Sixteen of these domes are needed a year; two close a hydrazine tank that works at 22 bar. Take the flat face of the tank's waist ring as datum: the ring's bore is 372 mm, its screw heads begin 205 mm from the axis, and the dome's open rim is joined to that face without a leak. At the pole sits a pipe boss with a spigot 19.8 mm across and a flat flange of 36 mm. A support tube of 397 mm bore surrounds the dome, with a 4 mm heater jacket between them, and a deck lies 307 mm from the datum. Each dome should hold at least 12 litres.

The dome must hold 22 bar and hydrazine, and weld to its ring and boss. I spin it from 3 mm titanium grade 2 in three stages with anneals between. Forging dies would not pay at sixteen a year.

The inside is 377 mm across, so the rim lands on the ring with 2.5 mm of ledge inside it. Outside it is 383 mm, which leaves 3 mm between jacket and support tube. From a flat pole of 18 mm radius the wall curves at 170.5 mm inside, then runs straight for 3.5 mm to the weld. That holds 13.5 litres. A 20 mm hole takes the boss's spigot, and the flat seats its flange.

Near the rim the dome carries 2.2 × 188.5/(2 × 3) = 69 MPa. The short straight part would see 138 MPa without the ring's help, half of the metal's 275 MPa yield. The crown is flatter than a sphere and bends under pressure, so a proof test must clear it.

CAD program (OpenSCAD, mm):

```openscad
// Tank half. z = 0 is the pole's inner face; the open rim, at z = 174, meets the waist ring's face.

$fn = 360;

TANK_R = 188.5;
TANK_T = 3;
TANK_H = 174;
POLE_R = 10;            // hole at the pole
FLAT_R = 18;            // flat around the pole
BEND_R = TANK_R - FLAT_R; // inner radius of the bend

// The bend from the flat up to the wall, at radius r.
function bend(r) = [
    for (k = [0 : $fn / 4])
        let (a = -90 + k * 360 / $fn)
        [FLAT_R + r * cos(a), BEND_R + r * sin(a)]
];

function reversed(points) = [for (k = [len(points) - 1 : -1 : 0]) points[k]];

// The section of the sheet, from the pole to the rim.
module section() {
    polygon(concat(
        [[POLE_R, 0]],
        bend(BEND_R),
        [[TANK_R, TANK_H], [TANK_R + TANK_T, TANK_H]],
        reversed(bend(BEND_R + TANK_T)),
        [[POLE_R, -TANK_T]]
    ));
}

rotate_extrude() section();
```
